When the breaker truck leaves its test position, a hook drops and holds the compartment door shut. I need what it catches, on the inside of the door; 500 a year.

Datum: panel middle, frame front, floor, door shut. The door's inside face is at y −24.3. The hook is 4.8 thick, at x 144.5 to 149.3. It comes down from above, rests at z 853, and its barb drops on the door's side of an edge at y −2.5. The truck's front face is at y 14. To the left, a push pad occupies everything up to x 138; to the right, a handle starts at x 185. Someone may pull hard at the locked door. The door is painted.

The barb needs free space between the door and the edge it catches, so nothing can run straight back from the door at the hook's own place. I put the leg beside it, at x 152 to 182, and let a finger reach sideways to x 140, under the hook. That passes the push pad by 2 mm and the handle by 3.

It is one piece of 3.04 mm DC01, laser-cut and bent once. A 28 mm foot lies on the door for spot welds, and the part is painted with the door. The leg ends at y 8, 6 mm before the truck. The finger runs from y −2.5 to 8, with its top at z 853, where the hook rests.

The hook bears only 5 mm from the leg, so the finger hardly bends. A pull of 500 N at the door's free edge is 730 N at the hook, which sits nearer the hinges. The hook bears 20 mm beside the leg's middle, so the leg is bent more than stretched, but with 40 MPa in all it holds.

Spot welds alone would not hold the foot. The pull acts 11.5 mm below the edge of spots at its mid-height, and would prise it off the door: 730 N x 11.5 mm on 46 mm³ is 180 MPa if the whole width shares it, and the left side would take over twice that, where DC01 yields at 280 MPa at most. So the keeper is also welded to the door in the groove under the bend, over the leg's full 30 mm and with a 3 mm throat. It takes the pull in line with the leg, with about 40 MPa at its left end. It is laid before the door is painted.

The part in OpenSCAD (millimetres):

```openscad
// Hook keeper.

$fn = 96;

DOOR_SHEET = 2.66;
PLATE = 3.04;
DOOR_FACE = -27;
DOOR_IN = DOOR_FACE + DOOR_SHEET;
HOOK_KEEPER_X = [140, 152, 182];  // the finger's tip, both edges of the leg
HOOK_FINGER_Y = [-2.5, 8];
HOOK_KEEPER_Z = 850;
HEIGHT = 28;

eps = 0.01;

tip = HOOK_KEEPER_X[0];
left = HOOK_KEEPER_X[1];
right = HOOK_KEEPER_X[2];
z = HOOK_KEEPER_Z;

// Points of an arc from angle a to angle b.
function arc(centre, r, a, b, steps = $fn / 4) =
    [for (i = [0 : steps]) let (w = a + (b - a) * i / steps)
        centre + r * [cos(w), sin(w)]];

// Extrudes a (y, z) profile along x.
module prism(start, end) {
    translate([start, 0, 0])
        rotate([90, 0, 90])
            linear_extrude(height = end - start)
                children();
}

// A strip bent from the door up to the finger's end; the inside radius is one thickness.
// The groove between door and bend takes a weld with a 3 mm throat, over the leg's full width.
module fold(t) {
    bend = [DOOR_IN + 2 * t, z + 2 * t];
    polygon(concat(
        [[DOOR_IN, z + HEIGHT]],
        arc(bend, 2 * t, 180, 270),
        [[HOOK_FINGER_Y[1], z], [HOOK_FINGER_Y[1], z + t]],
        arc(bend, t, 270, 180),
        [[DOOR_IN + t, z + HEIGHT]]
    ));
}

union() {
    prism(left, right)
        fold(PLATE);

    // finger
    prism(tip, left + eps)
        translate([HOOK_FINGER_Y[0], z])
            square([HOOK_FINGER_Y[1] - HOOK_FINGER_Y[0], PLATE]);
}
```
